Each jaw of our gripper swings on a fixed pin between two steel cheeks. The cheeks are 28 mm apart inside and 50 mm outside, with holes reamed to 7.98 mm. Measure everything from the middle of the gap.

In the worse of the two jaws, the arms sit at 7.4 mm to either side, on hardened bushes of 8 mm bore. At worst each arm pushes the pin with 3.7 kN, always the same way. On that same side an M4 thread in each cheek, 19.5 mm from the middle, leads square onto the pin for a set screw. The pin must neither turn nor creep sideways. Another unit is bolted flat over one cheek, so nothing may stand out. The pin is pushed in from one side and must come out again for service. The joint is open to oil and dust. Two per gripper, 1,600 a year.

Bending decides the steel. From arm to cheek is 14 - 7.4 = 6.6 mm, so the moment is 3.7 kN × 6.6 = 24 N m. On a 7.97 mm pin, with a section modulus of 49.7 mm³, that is 490 MPa. I use 16MnCr5, turned, case hardened and ground: a tough core for the bending and a hard skin for the bushes.

At 7.97 mm the pin is a push fit, 0.01 mm loose in the cheeks, so as it bends it bears on their inner edges, 6.6 mm from the arms, and not out at the set screws. The pin is 49.4 mm long and lies 0.3 mm under each outer face.

Two flats, 4 mm wide and 3.5 mm from the axis, face the set screws. They stop turning and creeping, and a burr raised there stays below the round, so the pin still pulls out. A 1.5 mm screwdriver slot in one end turns the flats to the screws. Both ends have a 0.4 mm chamfer.

The part in build123d (millimetres):

```python
"""Pivot pin."""

from build123d import *

BODY_W = 50
PIN_D, PIN_PLAY, PIN_LEAD = 8, 0.03, 0.4
SET_Y = 19.5
SET_FLAT = (3.5, 4)
PIVOT_PIN_L = BODY_W - 0.6
DRIVER_SLOT = (1.5, 1.2)
DOWN = (Align.CENTER, Align.CENTER, Align.MAX)
BOTH = (1, -1)


def pin(length):
    with BuildPart(mode=Mode.PRIVATE) as part:
        Cylinder((PIN_D - PIN_PLAY) / 2, length)
        chamfer(part.edges().filter_by(GeomType.CIRCLE), PIN_LEAD)
    return part.part


with BuildPart() as part:
    add(pin(PIVOT_PIN_L))
    with Locations(*[(SET_FLAT[0] + PIN_D / 2, 0, s * SET_Y) for s in BOTH]):  # flats for the set screws
        Box(PIN_D, PIN_D, SET_FLAT[1], mode=Mode.SUBTRACT)
    with Locations((0, 0, PIVOT_PIN_L / 2)):  # a screwdriver turns the flats to the screws
        Box(PIN_D, *DRIVER_SLOT, align=DOWN, mode=Mode.SUBTRACT)

result = part.part
```
